The barrel of a door stop holds a plunger and its spring. This plug closes the barrel's rear and takes the final blow.

- Barrel: 26 mm outside, M22 x 1.5 thread from 2 to 13.5 mm deep, with a 22.5 mm counterbore before it.
- The spring, 16 mm outside, rests on the plug's inner face, 11 mm inside the barrel's mouth. It pushes with 140 to 560 N.
- At the end of travel the plunger's skirt, a ring 16.4 to 20.3 mm in diameter, meets the same face. A held door gives 2.5 kN; hard blows may reach 9 kN. All of it pushes the plug outward.
- The plug is tightened with a hexagon key and stays visible indoors.
- Expect 40,000 a year.

Everything pushes the plug out, so the thread carries the load. About 9 mm of it is engaged, with roughly 290 mm² in shear: 9 MPa for the held door and 31 MPa at 9 kN. Soft C10C is enough, and it suits cold heading with a rolled thread. Zinc plating protects the visible face.

The inner face is flat and solid, so spring and skirt both land on it without a separate seat. The shank is 11 mm long, which puts that face where the spring needs it.

A 25.6 mm flange, 2.5 mm thick, seats on the barrel's mouth and fixes the depth. It stays just inside the barrel's 26 mm outline. The socket takes a 6 mm key and is 4 mm deep, leaving 9.5 mm of metal behind the struck face.

The part in CadQuery (millimetres):

```python
"""Buffer plug."""

import math

import cadquery as cq

BARREL_D = 26
BUFFER_THREAD = 22
BUFFER_PLUG_L = 11
BUFFER_KEY = (6.1, 4)


def turned(profile):
    """The solid of revolution about z of a list of (radius, z)."""
    return cq.Workplane("XZ").polyline(profile).close().revolve(360, (0, 0, 0), (0, 1, 0))


BUFFER_FLANGE = 2.5


def buffer_plug_outline(thread_d):
    r = BARREL_D / 2 - 0.2
    return [
        (0, -BUFFER_PLUG_L),
        (thread_d / 2, -BUFFER_PLUG_L),
        (thread_d / 2, 0),
        (r, 0),
        (r, BUFFER_FLANGE - 1),
        (r - 1, BUFFER_FLANGE),
        (0, BUFFER_FLANGE),
    ]


key = (
    cq.Workplane("XY")
    .workplane(offset=BUFFER_FLANGE)
    .polygon(6, BUFFER_KEY[0] / math.cos(math.pi / 6))
    .extrude(-BUFFER_KEY[1])
)
plug = turned(buffer_plug_outline(BUFFER_THREAD)).cut(key)

result = plug
```
